Over each propeller hub of a drone goes a streamlined cap, 144 a year. It stands on a flat rim 76 mm in diameter, the datum, inside which a step 73.4 mm across rises 1.5 mm. In the middle a post of 8 mm diameter ends 43.2 mm above the rim, with an M4 thread in its top. Four screw heads on a 30 mm circle reach 5.5 mm above the rim. The cap turns at up to 4,500 rpm in rain and dust, must run true, and has to come off with one tool to reach the propeller's screws.

A thin round shell that must be light and run true suits spinning. One mandrel is cheap enough for 144 a year, and 5052 sheet takes the draw. Printed plastic would need a thicker wall.

The wall is 0.76 mm. At the rim, 4,500 rpm is 18 m/s, and the hoop stress is below 1 MPa, so handling sets the thickness. The profile is a single arc from the 75.6 mm rim, through 56 mm at 25 mm height, to a flat tip 10 mm across. It always narrows toward the tip, so it comes off the mandrel.

The flat's underside lies 43.2 mm above the rim, level with the post. One M4 screw through a 4.5 mm hole therefore holds the tip on metal, and doesn't crush the dome. At the rim the inside measures 74.1 mm, and at the top of the 73.4 mm step 73.6 mm. The cap slips over the step with 0.2 mm of play and sits within about 0.1 mm of centre, where its 18 g give about 2 g mm of unbalance. A cap as wide as the 76 mm flat rim would have 0.6 mm of play: it could sit 0.3 mm off centre, with about 5 g mm, and wouldn't run true. Only the outside is painted, so that paint doesn't take up the play.

The model, in build123d:

```python
"""Spinner."""

from build123d import *

CLEAR = {3: 3.4, 4: 4.5, 5: 5.5, 6: 6.6, 8: 9.0}
SPINNER_D = 75.6  # leaves 0.2 mm of play over the step, which centres the cap
SPINNER_H, SPINNER_T, SPINNER_TIP, SPINNER_WAIST = 44, 0.76, 5, (28, 25)


def spinner_line(inset):
    """Rim, waist and tip of the spinner's wall."""
    return [(SPINNER_D / 2 - inset, 0), (SPINNER_WAIST[0] - 0.81 * inset, SPINNER_WAIST[1] - 0.59 * inset), (SPINNER_TIP - 0.25 * inset, SPINNER_H - inset)]


outer, inner, hole = spinner_line(0), spinner_line(SPINNER_T), CLEAR[4] / 2
with BuildPart() as piece:
    with BuildSketch(Plane.XZ):
        with BuildLine():
            ThreePointArc(*outer)
            Polyline(outer[2], (hole, SPINNER_H), (hole, SPINNER_H - SPINNER_T), inner[2])
            ThreePointArc(*inner)
            Line(inner[0], outer[0])
        make_face()
    revolve()

result = piece.part
```
